A satellite antenna on a robotic mower needs a conducting surface beneath it, to shape its reception and shield it from the electronics below.

The antenna is a self-adhesive patch, 50 by 50 mm and 115 g, for bands near 1.2 and 1.6 GHz. It sits in the middle. Four plastic posts carry your part; from its centre they stand at (±42, ±42) mm, each 6.2 mm across with a hole for a 2.9 mm screw. The room is 110 by 110 mm, under a plastic cover that lets in damp air and some rain. The mower shakes on rough ground.

60,000 pieces are needed a year.

The surface should reach well past the antenna on all sides. I make it 100 mm square, about half a wavelength at 1.6 GHz, which leaves 25 mm round the patch and 5 mm to the edge of the room.

Galvanised steel DX51D is the cheapest sheet that does this. At these frequencies the current runs in the outermost 3 µm or so, which is zinc, so the steel beneath doesn't matter. The zinc also keeps the faces from rusting. The cut edges stay bare and may stain, without harm to the signal.

At 0.76 mm the plate is stiff enough to carry 115 g between posts 84 mm apart. It is flat, with four 3.4 mm holes that leave 0.5 mm for the posts' scatter. Holes and outline are punched in one stroke, and a radius of 3 mm at the corners spares fingers.

The model, in build123d:

```python
"""Ground plane."""

import math
from build123d import *

ANTENNA = (10, -205)
GROUND_PLANE = 100
GROUND_PLANE_T = 0.76
ANTENNA_SCREWS = [(ANTENNA[0] + x, ANTENNA[1] + y) for x in (-42, 42) for y in (-42, 42)]
CUT = Mode.SUBTRACT


def at(about, spots):
    return [(about[0] + x, about[1] + y) for x, y in spots]


def seen_from(about, spots):
    return at((-about[0], -about[1]), spots)


def oblong(w, h, r=0, about=(0, 0)):
    return [(about[0] + i * w / 2, about[1] + j * h / 2, r) for i, j in ((1, -1), (1, 1), (-1, 1), (-1, -1))]


def edges_of(corners, closed=True):
    """Lines and arcs through corners (x, y) or (x, y, radius)."""
    spots, n, runs = [Vector(c[0], c[1]) for c in corners], len(corners), []
    for k, c in enumerate(corners):
        p, r = spots[k], c[2] if len(c) > 2 and (closed or 0 < k < n - 1) else 0
        if not r:
            runs.append([p])
            continue
        a, b = (spots[k - 1] - p).normalized(), (spots[(k + 1) % n] - p).normalized()
        half = math.acos(a.dot(b)) / 2
        runs.append([p + a * (r / math.tan(half)), p + (a + b).normalized() * (r / math.sin(half) - r), p + b * (r / math.tan(half))])
    edges = []
    for k, run in enumerate(runs):
        edges += [Edge.make_three_point_arc(*run)] if len(run) > 1 else []
        edges += [Edge.make_line(run[-1], runs[(k + 1) % n][0])] if closed or k < n - 1 else []
    return edges


def sketch(corners, z=0, on=Plane.XY):
    face = Face(Wire(edges_of(corners)))
    return (face if face.normal_at().Z > 0 else -face).moved(on.offset(z).location)


def bosses(spots, d, root, tip, draft=1, on=Plane.XY, mode=Mode.ADD):
    """Round bosses, d across at the tip and wider at the root."""
    wide = d / 2 + abs(tip - root) * math.tan(math.radians(draft))
    places = [Plane(on.from_local_coords((*s, root)), x_dir=on.x_dir, z_dir=on.z_dir * math.copysign(1, tip - root)) for s in spots]
    add([Solid.make_cone(wide, d / 2, abs(tip - root), p) if draft else Solid.make_cylinder(d / 2, abs(tip - root), p) for p in places], mode=mode)


def holes(spots, d, mouth, floor, draft=0, on=Plane.XY):
    """Holes, d across at the floor and wider at the mouth."""
    bosses(spots, d, mouth, floor, draft, on, CUT)


def flat(t, outline, round_holes=(), windows=()):
    with BuildPart() as blank:
        extrude(sketch(outline), t)
        for d, spot in round_holes:
            holes([spot], d, t, 0)
        for window in windows:
            extrude(sketch(window), t, mode=CUT)
    return blank.part


def drilled(d, spots, about=(0, 0)):
    return [(d, spot) for spot in seen_from(about, spots)]


GROUND_PLANE_BLANK = GROUND_PLANE_T, oblong(GROUND_PLANE, GROUND_PLANE, 3), drilled(3.4, ANTENNA_SCREWS, ANTENNA)

result = flat(*GROUND_PLANE_BLANK)
```
